The pack of a toy quadcopter slides out at the tail, and this door closes the way. A finger pull of 10 N must open it, without tools. Datum: hinge axis along x at y = z = 0, y toward the tail, z up, door shut; mm.

The shells hold the hinge in two slots, 2.7 wide, from x = 17.4 to 22.3 each side. The doorway is 40 wide and its floor is at z = −19.4. Two rails on this floor, at x = ±7 and 0.8 high, end at y = −0.85; their ends keep the door's lower edge from swinging further in. Its jambs run from y = −11 to 3.4, with free space in front of them to catch on, and their mouths are chamfered.

The pack's rear face is at y = −17. It must not slide back more than about 0.5, and may be touched only at its protection board, round x = 13.8, z = −8.4 to −5. Plugs fill the middle of the space between. A pull tab 10 wide and 0.3 thick lies at z = −18.6 and runs out under the door.

50,000 a year, opened at every charge.

Frequent opening by hand decides the catches. Two arms, 13.5 mm long and 1.2 mm thick at the root, carry barbs that hook about 0.6 mm behind the jambs. Bending them that far strains the root by 1.5 × 1.2 × 0.6 / 11² = 0.9 %, which ABS should stand repeatedly.

Each arm needs about 3.4 N to bend. Over 45° ramps with friction that makes about 13 N at both barbs, 10.5 mm below the hinge. At the finger lips, 19 mm down, it is about 7 N.

The plate is 39.4 mm wide and 1.5 mm thick, with 2.4 mm pins moulded on. Two hooked lips stand out 9 mm for the fingers. A tapering rib reaches to y = −16.5 and stops the pack at its board, beside the plugs. A 12 mm notch in the lower edge lets the pull tab out.

The mould parts through the pins' axis, so pins, catches and lips form without slides.

CAD program (build123d, mm):

```python
"""Battery door. About its hinge axis (x), shut. Two catches hook behind the jambs, with barbs that are ramped both ways; a rib stops the pack at its protection board."""

import math
from build123d import *

WALL = 1.1
DRAFT = 1.0
SEAM = 67
BAY_Z = 46.5
BAY_FLOOR = BAY_Z + WALL
RAIL_H = 0.8
BATTERY = (30, 58, 15)
BATTERY_FRONT = -15
BATTERY_Z, BATTERY_REAR = BAY_FLOOR + RAIL_H, BATTERY_FRONT + BATTERY[1]
TAB_W = 10
JAMB_X = 20
JAMB_FRONT = 49
HINGE_Y = 60
HINGE_Z = SEAM
HINGE_PIN = 2.4
PIN_END = 22
PIN_L = 4.3
DOOR_T = 1.5
CATCH_Z = 56.5
CATCH_W = 8
CATCH_L = 13.5
BARB = 0.95
LIP_X, LIP_W, LIP_L, LIP_HOOK = 12.5, 11, 9, 2.5
PACK_STOP_X, PACK_STOP_T, PACK_STOP_Z, PACK_PLAY = 13.8, 1.8, (58.6, 62), 0.5
SIDES = (-1, 1)


def lean(height, angle=DRAFT):
    return abs(height) * math.tan(math.radians(angle))


def pad(xs, ys, root, tip, corner=0, draft=0.6):
    """A drafted rib, pad or window from z = root to z = tip, of the size xs, ys at its tip."""
    more = lean(tip - root, draft)
    with BuildPart() as made:
        with BuildSketch(Plane.XY.offset(root)):
            with Locations((sum(xs) / 2, sum(ys) / 2)):
                size = (abs(xs[1] - xs[0]) + 2 * more, abs(ys[1] - ys[0]) + 2 * more)
                RectangleRounded(*size, corner + more) if corner else Rectangle(*size)
        extrude(amount=abs(tip - root), dir=(0, 0, tip - root), taper=draft) if tip > root else extrude(amount=tip - root, taper=draft)
    return made.solid()


def span(size, middle=0):
    return (middle - size / 2, middle + size / 2)


DOOR_HALF, DOOR_DROP = JAMB_X - 0.3, HINGE_Z - BAY_FLOOR - 0.45


def lip_lane(side):
    """What a finger lip lies within, drafted toward the tail."""
    return pad(span(LIP_W, side * LIP_X), span(10, -DOOR_DROP), 0, -LIP_L - DOOR_T).rotate(Axis.X, 90)


back, hook = -DOOR_T / 2, JAMB_FRONT - HINGE_Y
swing = Solid.make_cylinder(DOOR_DROP, 2 * PIN_END, Plane.YZ.offset(-PIN_END))  # what lies within it clears the floor
with BuildPart() as door:
    with BuildSketch(Plane.XZ.offset(back)) as plate:
        Rectangle(2 * DOOR_HALF, DOOR_DROP, align=(Align.CENTER, Align.MAX))
        fillet(plate.vertices().group_by(Axis.Y)[0], 0.8)
        with Locations((0, BATTERY_Z - HINGE_Z + 0.4)):  # the way out for the pull tab
            Rectangle(TAB_W + 2, 2, align=(Align.CENTER, Align.MAX), mode=Mode.SUBTRACT)
    extrude(amount=DOOR_T)
    with BuildSketch(Plane.YZ.offset(-PIN_END), Plane.YZ.offset(PIN_END - PIN_L)):
        Circle(HINGE_PIN / 2)
    extrude(amount=PIN_L)
    with BuildSketch(Plane.YZ) as lip:  # finger lips, hooked downward
        end, low = LIP_L - back, -DOOR_DROP
        Polygon((0, low + 1.8), (0, low), (-back, low), (end - DOOR_T, low - 0.15), (end - DOOR_T + 0.1, low - LIP_HOOK), (end, low - LIP_HOOK + 0.1), (end, low + 1.3), align=None)
        fillet(lip.vertices().filter_by_position(Axis.X, end - 0.1, end + 0.1), 0.6)
    bar = extrude(amount=DOOR_HALF, both=True, mode=Mode.PRIVATE)
    add([bar & lip_lane(side) for side in SIDES])
    for side in SIDES:
        with BuildSketch(Plane.XY.offset(CATCH_Z - HINGE_Z)):
            outline = [(DOOR_HALF - 1.2, 0), (DOOR_HALF - 0.95, back - CATCH_L), (DOOR_HALF - 0.1, back - CATCH_L), (DOOR_HALF + BARB, hook - 1.1),
                       (DOOR_HALF + BARB, hook - 0.75), (DOOR_HALF + 0.1, hook + 0.1), (DOOR_HALF, 0)]
            Polygon(*[(side * x, y) for x, y in outline][::side], align=None)
        catch = extrude(amount=CATCH_W, both=True, mode=Mode.PRIVATE)
        add(catch & pad(span(3 * DOOR_HALF), span(CATCH_W, CATCH_Z - HINGE_Z), 0, CATCH_L + 1).rotate(Axis.X, 90) & swing)
    low, high = (z - HINGE_Z for z in PACK_STOP_Z)
    for y, grow, zs in ((0, 0.2, (low - 3, high + 2)), (BATTERY_REAR + PACK_PLAY - HINGE_Y, 0, (low, high))):
        with BuildSketch(Plane.XZ.offset(-y)):
            with Locations((PACK_STOP_X, sum(zs) / 2)):
                RectangleRounded(PACK_STOP_T + 2 * grow, zs[1] - zs[0], 0.5)
    loft()

result = door.part
```
